In a robot's overrun stop, a curved polyurethane buffer slides along a groove round the vertical axis. Each end of the buffer needs a hard shoe. The groove runs from radius 218 to 272 mm and is 46 mm high under its cover; its corners have a 6 mm radius. The end walls are radial, but each has an opening from radius 229 to 261, through which a steel dog enters. The dog pushes one shoe in the middle while the other bears on what is left of the end wall, with 57 kN. The buffer is 42 mm wide and 36 high, centred at radius 245, with an M6 thread in each end. The stop's travel allows 5° for a shoe. Greased, rarely hit. 200 a year, two per robot.

The shoe has to bridge a 32 mm opening, so bending decides. It is a wedge of 5°, 21 mm thick at radius 245, with both faces radial so that they meet buffer and wall flat. On each side of the opening it bears on about 5 mm of flat wall and the rounded corner beyond. The buffer's 57 kN makes some 300 N m in the middle, and the section beside the screw hole sees about 117 MPa. C45 takes that without hardening.

It is 53 mm wide and 45.4 mm high, which leaves 1 mm and 0.6 mm of play to slide in. The corners have the groove's 6 mm radius, so they seat in the end wall's corners.

One M6 screw holds it to the buffer, its head sunk below the face that the dog hits. The hole lies at mid-height, so the same piece turned over fits the other end. Milled from flat bar.

The model, in FreeCAD:

```python
"""Drag shoe."""

import math
import FreeCAD as App
import Part
from FreeCAD import Vector


def polar(r, angle):
    return r * math.cos(math.radians(angle)), r * math.sin(math.radians(angle))


def wedge(inner, outer, start, end, r, z, height):
    """A block between two radii, whose end faces point at the origin."""
    centres = [Vector(*polar(at, angle + side * math.degrees(math.asin(r / at))), z) for at, angle, side in ((inner + r, start, 1), (outer - r, start, 1), (outer - r, end, -1), (inner + r, end, -1))]
    core = Part.Face(Part.makePolygon(centres + centres[:1]))
    return core.makeOffset2D(r).extrude(Vector(0, 0, height))


CLEAR = {6: 6.6}  # ISO 273 medium
SUNK = {6: (11, 6.5)}
STOP_R = {"A1": 245}


def astride(width):
    """Inner and outer radius of what lies on the path of the A1 stop."""
    return STOP_R["A1"] - width / 2, STOP_R["A1"] + width / 2


SHOE_ANGLE = 5
GROOVE_W = 54
GROOVE_H = 46
GROOVE_R = 6
SHOE_W, SHOE_H, SHOE_GRIP = GROOVE_W - 1, GROOVE_H - 0.6, 14

shoe = wedge(*astride(SHOE_W), 0, SHOE_ANGLE, GROOVE_R, -SHOE_H / 2, SHOE_H)
hole = Part.makeCylinder(CLEAR[6] / 2, SHOE_GRIP + 9, Vector(STOP_R["A1"], 0, 0), Vector(0, 1, 0))
sunk = Part.makeCylinder(SUNK[6][0] / 2, 9, Vector(STOP_R["A1"], SHOE_GRIP, 0), Vector(0, 1, 0))

result = shoe.cut(hole).cut(sunk)
Part.show(result)
```
